This upright hangs a field carrier's tool rail from its lift, outdoors, and 40 are needed a year. Measured up from its foot, two rail ears 30.6 mm apart hold it with a 12 mm sleeve at 17 mm and an 8 mm knob stud from the right at 59; above, a collar with a 32 x 62 mm opening grips it from 270 to 325 mm, where an M10 bolt enters from the left at 297.5 and two M8 set screws press on its front at 279 and 316. The tines pull it rearward with 370 N, 205 mm below the foot, which puts 3.8 kN on the upper set screw, and it must also hang 20 mm higher.

Draft bends the post most at the collar's lower edge: 370 x 475 mm = 176 N m. A 60 x 30 x 3 mm tube with its depth along the pull sees only about 24 MPa, and it fits both the ears and the collar.

The set screw decides wall and steel. It presses 3.8 kN on the middle of a wall that spans 24 mm. The post's end is only 9 mm above the screw, so a strip about 24 mm high carries it. Held at both sides, that strip sees 3,820 x 24 / 8 / 36 = about 320 MPa. S235 would dent, so the tube is S355.

It is sawn 325 mm long, drilled, and zinc-plated against rust. The foot's sleeve passes through both walls in a close 12.1 mm hole. The knob's 8.1 mm hole goes through one wall only, so that the stud bears on the other. The height bolt has two 11 mm holes, at 297.5 and 277.5 mm; the lower one hangs the post 20 mm higher.

CAD program (build123d, mm):

```python
"""Post."""

from build123d import *

TUBE_R = 4
TUBE_WALL, THICK_WALL = 2, 3  # tube_section's default; the post's wall
CLEAR = {3: 3.4, 4: 4.5, 5: 5.5, 6: 6.6, 8: 9, 10: 11}  # clearance holes, ISO 273
POST_W = 30
POST_DEEP = 60
POST_L = 325
COLLAR_L = 55
POST_HOLES, POST_PITCH = 2, 20  # heights at which the collar's bolt enters the post
RAIL_GAP = 5
EAR_BOLT = 22
EAR_KNOB = 64
FOOT_SLEEVE_D = 12
FOOT_PLAY = 0.1
X = Vector(1, 0, 0)
Y = Vector(0, 1, 0)


def facing(point, way):
    """A place whose z axis points that way."""
    way = Vector(way)
    return Plane(Vector(point), x_dir=Y if abs(way.X) > 0.5 else X, z_dir=way).location


def tube_section(width, height, wall=TUBE_WALL, radius=TUBE_R):
    with BuildSketch() as section:
        RectangleRounded(width, height, radius)
        RectangleRounded(width - 2 * wall, height - 2 * wall, radius - wall, mode=Mode.SUBTRACT)
    return section.sketch


with BuildPart() as post:
    extrude(tube_section(POST_W, POST_DEEP, THICK_WALL), amount=POST_L)
    with Locations(facing((POST_W / 2, 0, EAR_BOLT - RAIL_GAP), X)):
        Hole((FOOT_SLEEVE_D + FOOT_PLAY) / 2, POST_W)
    # the knob's stud and the collar's bolt each pass through one wall and bear on the other
    with Locations(facing((POST_W / 2, 0, EAR_KNOB - RAIL_GAP), X)):
        Hole((8 + FOOT_PLAY) / 2, THICK_WALL)
    with Locations(*[facing((-POST_W / 2, 0, POST_L - COLLAR_L / 2 - n * POST_PITCH), -X) for n in range(POST_HOLES)]):
        Hole(CLEAR[10] / 2, THICK_WALL)

result = post.part
```
